The outer side plate of a track module carries an acetal bush in which the end of the drive shaft turns. Something on the shaft's end has to stop plate and bush from moving outward.

- Shaft end: 11 mm across, with an M6 thread. It stands 0.6 mm proud of the bush's outer face.
- Bush face: 36 mm outside, 11.2 mm bore with a 0.4 mm chamfer, standing still while the shaft turns at 30 rpm.
- Side force on the plate when the crawler skids round: about 100 N.
- The part lies on the machine's outer side, in water and grit, and scrapes along walls. It may not reach beyond the bush's edge.
- Quantity: 100 a year.

A plain thick washer under the M6 screw is enough. The screw clamps it to the shaft's end, so it turns with the shaft and keeps 0.6 mm off the bush. It touches only when a side force pushes the plate outward.

At 28 mm across it overlaps the bush by 8.4 mm all round, yet stays 4 mm inside the bush's edge. Between the chamfers of bush and washer, from 12 to 27.2 mm across, the rubbing face is about 468 mm², so 100 N gives only 0.2 MPa on the acetal.

I turn it from brass C360, which slides well on acetal, doesn't rust and cuts fast from bar. It is 3 mm thick, with a 6.6 mm bore for the screw. Small chamfers on all edges keep it from shaving the bush or catching on a wall.

CAD program (CadQuery, mm):

```python
"""Hub washer."""

import cadquery as cq

CLEAR = {3: 3.4, 4: 4.5, 5: 5.5, 6: 6.6}
LEAD = 0.4
HUB_WASHER_D = 28
HUB_WASHER_H = 3

outer = HUB_WASHER_D
bore = CLEAR[6]

ring = (
    cq.Workplane("XY")
    .circle(outer / 2)
    .circle(bore / 2)
    .extrude(HUB_WASHER_H)
    .edges("%CIRCLE")
    .chamfer(LEAD)
)

result = ring
```
